The outlet under a spraying drone's chemical tank is closed by a screwed nut, and this part seals the two. The nut has a flat seat 36.7 mm in diameter. Opposite it is the end of a moulded polyethylene spout, 35 mm outside, with a 20 mm bore and an outer edge rounded to 4.5 mm. A strainer's flange, 22.5 mm across and 2 mm thick, lies between them in the middle and stops the nut. The seal holds back 0.35 m of pesticide mix and must stay in the nut when that is taken off for cleaning. 500 are fitted a year.

The strainer's flange fixes the closed gap at 2 mm, so the fitter can't crush the seal and its thickness alone sets the squeeze. I take 2.5 mm sheet: a fifth of it is compressed, enough to follow a moulded rim.

FKM costs more than EPDM, but the ring sits permanently in pesticides, some with oily solvents, and there is little material in it. It is cut from sheet with a steel-rule die.

The outside is 36.78 mm, 0.08 mm larger than its seat. That grip alone is too small to keep it in the nut during cleaning: a steel-rule die holds rubber to about ±0.3 mm and the moulded seat varies by about ±0.2 mm, so a ring can be 0.4 mm loose. The nut's thread keeps it there. It begins 2 mm above the seat, and its ridges reach in almost to the spout's 35 mm, while the smallest ring measures about 36.5 mm. The ring is pushed in past them by hand and can't drop out. The 23 mm hole clears the strainer's flange by 0.25 mm all round.

The spout is flat only out to 26 mm diameter. With 0.5 mm of squeeze the rubber also touches the start of the rounding, which gives a sealing band about 3.5 mm wide. That is ample for 0.035 bar.

CAD program (CadQuery, mm):

```python
"""Outlet gasket."""

import cadquery as cq

OUTLET_D = 35
GASKET_T = 2.5
GASKET_GRIP = 0.04
THREAD_PLAY = 1.7
STRAINER_FLANGE = 22.5
NUT_BORE = OUTLET_D + THREAD_PLAY
seat = NUT_BORE
bore = STRAINER_FLANGE + 0.5
thickness = GASKET_T

gasket = (
    cq.Workplane("XY")
    .circle(seat / 2 + GASKET_GRIP)
    .circle(bore / 2)
    .extrude(thickness)
)

result = gasket
```
